- Holds the two side plates of a robot's gripper finger apart and parallel, so that they work as one stiff finger.
- Plates: titanium, 5 mm thick, inner faces 32 mm apart, with 5.5 mm holes facing each other.
- Each plate is fixed from outside with an M5 × 12 button-head screw.
- Four spacers share the load of a finger. The worst is a 30 kg object pushing sideways, 294 N, besides the screws' own tension of about 4 kN.
- Mud, rain and hosing down; the plates must come off when a finger is bent.
- 320 a year.

A plain round bar is enough: 12 mm across and 32 mm long, turned from stainless 303 with an M5 thread in each end. The steel cuts freely, which counts at 320 a year, and doesn't rust in the wet.

Length is the size that matters, because it sets the gap between the plates. Both ends are faced square and have a 0.5 mm chamfer.

The 12 mm diameter leaves a ring of about 71 mm² round the plate's hole, after the chamfer. Under 4 kN from the screw it carries roughly 56 MPa, which neither steel nor titanium minds. The 294 N sideways, shared by four, is small beside that clamping.

The screw reaches 12 − 5 = 7 mm into the spacer. The threads are 9 mm deep, so it never bottoms out, and solid metal remains between the two holes.

The part in CadQuery (millimetres):

```python
"""Finger spacer."""

import cadquery as cq

PITCH = 0.8  # coarse thread, M5
LEAD = 0.5  # lead-in of shaft ends
FINGER_GAP = 32

d, depth = 5, 9

result = (
    cq.Workplane("XY")
    .circle(12 / 2)
    .extrude(FINGER_GAP)
    .faces("<Z or >Z")
    .chamfer(LEAD)
)

# Blind threads; the core hole goes three pitches deeper.
for end in (">Z", "<Z"):
    result = (
        result.faces(end)
        .workplane()
        .cboreHole(d - PITCH, d, depth, depth + 3 * PITCH)
    )
```
